When a switch's springs are charged, the handle's torque passes through one roller to a pawl. At the 200 N·m limit, acting 24.5 from the shaft, that is 8.2 kN. The pawl must also slip off sideways under this load with hardly any force, so the roller has to turn freely. It runs on a drawn cup needle bearing, 14 outside and 15 wide, that bears 8.8 kN at rest, in a pocket 16 wide with a round end of 10.5 radius about the same axis. The pawl's hardened face is 10 wide, convex with a 28 radius, and centred 2.2 to one side of the roller's middle. 1,200 a year are needed, for 1,000 operations each.

Two convex steel faces carry 8.2 kN on a line 10 long, and this contact decides the material. A roller of 20 diameter, nearly all the pocket allows, gives a combined radius of 7.4 with the pawl. The pressure is 0.418 x √(8,200 x 206,000 / (10 x 7.4)) = 2.0 GPa. Soft steel would dent, and a dented roller would hold the pawl. So I turn it from 16MnCr5, case-harden it and grind it, which leaves a tough core under the hard skin.

With the cup's 14 inside, the wall is 3. The bearing's thin cup relies on that ring for its shape. The load uses 93% of the bearing's rating and sits 2.2 off its middle, so this needs a test at full torque.

The length is 15.4, which covers the cup by 0.2 at each end and leaves 0.6 of play in the pocket. The outer edges have chamfers of 0.5, no more, because the pawl's offset face ends right where one of them begins.

The model, in CadQuery:

```python
"""Drive roller. Runs on needles, so that the pawl slips off it even under 8.2 kN. z = 0 is one end face; the roller's middle is at z = 7.7."""

import cadquery as cq

ROLLER_D = 20
CUP_D = 14
DRIVE_CUP = 15
DRIVE_ROLLER = (CUP_D, ROLLER_D, DRIVE_CUP + 0.4)


def roller(inside, outside, length):
    edge = 0.5
    return (
        cq.Workplane("XY")
        .circle(outside / 2)
        .extrude(length)
        .faces("<Z or >Z")
        .edges()
        .chamfer(edge)
        .cut(cq.Workplane("XY").circle(inside / 2).extrude(length))
    )


result = roller(*DRIVE_ROLLER)
```
